Under a baker's base, a hatch gives access to the mains joints. What closes it also carries the rear feet and anchors the cord. Datum: plan centre of the baker, x toward the rear, heights up from the hatch's outer face; mm.

- Recess in the base: x 46 to 121.2, 95.4 wide, corner radius 5.2, 3 deep. A pocket 10 wide and 0.6 deep opens from the middle of its front edge.
- Screws into the base: ST2.9 at (53, ±30) and (116.5, ±22).
- Feet: two, for 6 holes in a 3 wall, at (115, ±40); together they carry up to 15 N.
- Cord: 6.2 across, entering from −y at x 90, its axis at 7.5.
- A separate clamp bar crosses the cord at y −36. It has two ST2.9 screws 15 apart, and its underside is at 10.4.
- Cord pull: 150 N.
- Warm air and any liquid must get out.
- 100,000 a year.

Live joints lie just above, so the cover is flame-retardant glass-filled PBT, injection moulded. It is a 3 mm plate, as the recess and the feet require, with 0.3 mm of play round its edge.

The cord rests on a saddle 2.5 mm wide that presses 0.6 mm into its sheath. Two bosses beside it take the clamp's screws. If the whole pull acts at their tops, each sees 75 N × 7.4 mm / 43 mm³ = 13 MPa at its root, little for this material. The recess's edge and the four cover screws then take the pull. The screw holes in the bosses stop 1.5 mm short of the outer face, so no metal shows there.

Five slots, 16 × 2.5 mm, let out warm air and liquid. The gate is on the front edge, where the recess has its pocket.

CAD program (OpenSCAD, mm):

```openscad
// Wiring cover.

$fn = 96;

WALL = 3;
BLOCK_W = 99;
HEEL_X = 123;
FLOOR_Z = -50;
COVER_VENTS = 5;
COVER_VENT_X = 99.5;
COVER_VENT_PITCH = 7;
COVER_X = 46;
COVER_LIP = 1.8;
COVER_SCREWS = [for (p = [[53, 30], [116.5, 22]], side = [1, -1]) [p[0], side * p[1]]];
REAR_FEET = [[115, 40], [115, -40]];
FOOT_HOLE = 6;
CORD_D = 6.2;
CORD_X = 90;
CORD_Z = -42.5;
CLAMP_Y = -36;
CLAMP_PITCH = 15;
CLAMP_H = 10.4;
BITE = 0.6;

cord_z = CORD_Z - FLOOR_Z;
eps = 0.01;

module block_plate(front_x, inset = 0) {
    r = 7 - inset;
    translate([front_x, -BLOCK_W / 2 + inset])
        offset(r = r) offset(delta = -r)
            square([HEEL_X - inset - front_x, BLOCK_W - 2 * inset]);
}

module screws() {
    for (p = COVER_SCREWS) translate(p) circle(r = 1.7);
}

module feet() {
    for (p = REAR_FEET) translate(p) circle(d = FOOT_HOLE);
}

module slot(length, d) {
    hull()
        for (side = [-1, 1])
            translate([side * (length - d) / 2, 0]) circle(d = d);
}

module vents() {
    for (i = [0 : COVER_VENTS - 1])
        translate([COVER_VENT_X, (i - (COVER_VENTS - 1) / 2) * COVER_VENT_PITCH])
            slot(16, 2.5);
}

module saddle() {
    h = cord_z - WALL - CORD_D / 2 + BITE;
    translate([CORD_X - CLAMP_PITCH / 2, CLAMP_Y - 2.5 / 2, WALL - eps])
        cube([CLAMP_PITCH, 2.5, h + eps]);
}

module boss() {
    translate([0, 0, WALL - eps])
        cylinder(h = CLAMP_H - WALL + eps, r1 = 3.8, r2 = 3.5);
}

module pilot() {
    translate([0, 0, 1.5])
        cylinder(h = CLAMP_H - 1.5 + eps, r1 = 1.15, r2 = 1.25);
}

module at_bosses() {
    for (x = [CORD_X - CLAMP_PITCH / 2, CORD_X + CLAMP_PITCH / 2])
        translate([x, CLAMP_Y, 0]) children();
}

module cover() {
    difference() {
        union() {
            linear_extrude(height = WALL)
                difference() {
                    block_plate(COVER_X + 0.3, COVER_LIP + 0.3);
                    screws();
                    feet();
                    vents();
                }

            // the cord lies on a saddle between two bosses
            saddle();
            at_bosses() boss();
        }
        at_bosses() pilot();
    }
}

cover();
```
